This part mounts a vacuum capacitor on a grounded panel and is its ground terminal. Datum: the panel's rear face, z = 0, positive away from the panel.

- Panel: 40 mm hole; three 10-32 UNF screws enter from the front on a 63 mm circle.
- A soft copper cup, 50.2 mm outside with a flat floor at z = 3, opens away from the panel. Its wall is straight to z = 14. Back the floor against air pressure.
- A bronze tube, 25.96 mm across, already brazed to the cup's floor, runs on the axis from z = 3 out through the panel. Hold it square.
- A 29 mm housing round that tube reaches z = 0.5 and must not touch.
- Load: 50 N sideways on a shaft end at z = -34.6, carried in by the tube.
- Current from cup to panel: 50 A RMS at 13.56 MHz.
- The cup is already sealed to glass; nothing may be heated above 260 °C.
- Reach from the axis: 45 mm. Yearly need: 1,500.

The flange has to join cup, tube and panel electrically and stiffly without much heat. Brass C360 turns cleanly and takes soft solder at 240 °C, and silver plating gives good contact faces.

I make it 73 mm across and 7 mm thick. That leaves 2.6 mm of metal outside the tapped holes and 3.9 mm inside them, with nearly nine threads engaged. A 50.4 mm pocket takes the cup with 0.1 mm a side for solder, and a 1 mm chamfer at its mouth holds the solder. The tube's bore is 26.1 mm. It is only 2 mm long and can't square the tube by itself; the braze to the cup's floor does that, with the floor flat on the flange.

Between pocket and panel side stays a 2 mm web. Air presses the soft floor away from the web, into the vacuum, so the web can back it only through solder: floor and web are tinned and sweated together over their whole faces, not just round the wall. The web also carries the tube's side load to the rim. The panel side is recessed 1 mm over 50 mm, so the housing clears by 0.5 mm and the flange bears only on the outer ring, where the screws clamp it.

The part in build123d (millimetres):

```python
"""Flange. Its web backs the cap's soft floor and holds the bearing tube, so that side loads on the drive go to the panel."""

from build123d import *

CAP_AT = 3
BRAZE_PLAY = 0.1
NECK_D = 50.4
FLANGE_D, FLANGE_T, FLANGE_EDGE, SOLDER_GROOVE = 73, 7, 0.5, 1
BOLT_CIRCLE, BOLT_N, BOLT_D = 63, 3, 4.83
WEB_D = 50
WEB_AT = 1
SPIGOT_D = 26


def barrel(d, z0, z1, mode=Mode.ADD):
    with Locations((0, 0, (z0 + z1) / 2)):
        Cylinder(d / 2, z1 - z0, mode=mode)


def rims(part, *places):
    """The circular edges at these (diameter, z)."""
    return [e for e in part.edges().filter_by(GeomType.CIRCLE) for d, z in places
            if abs(2 * e.radius - d) < 0.1 and abs(e.arc_center.Z - z) < 0.01]


with BuildPart() as p:
    barrel(FLANGE_D, 0, FLANGE_T)
    chamfer(p.edges().filter_by(GeomType.CIRCLE), FLANGE_EDGE)
    Hole((SPIGOT_D + BRAZE_PLAY) / 2)
    barrel(WEB_D, 0, WEB_AT, Mode.SUBTRACT)
    barrel(NECK_D, CAP_AT, FLANGE_T, Mode.SUBTRACT)
    chamfer(rims(p, (NECK_D, FLANGE_T)), SOLDER_GROOVE)
    with PolarLocations(BOLT_CIRCLE / 2, BOLT_N):
        Hole(BOLT_D / 2)

result = p.part
```
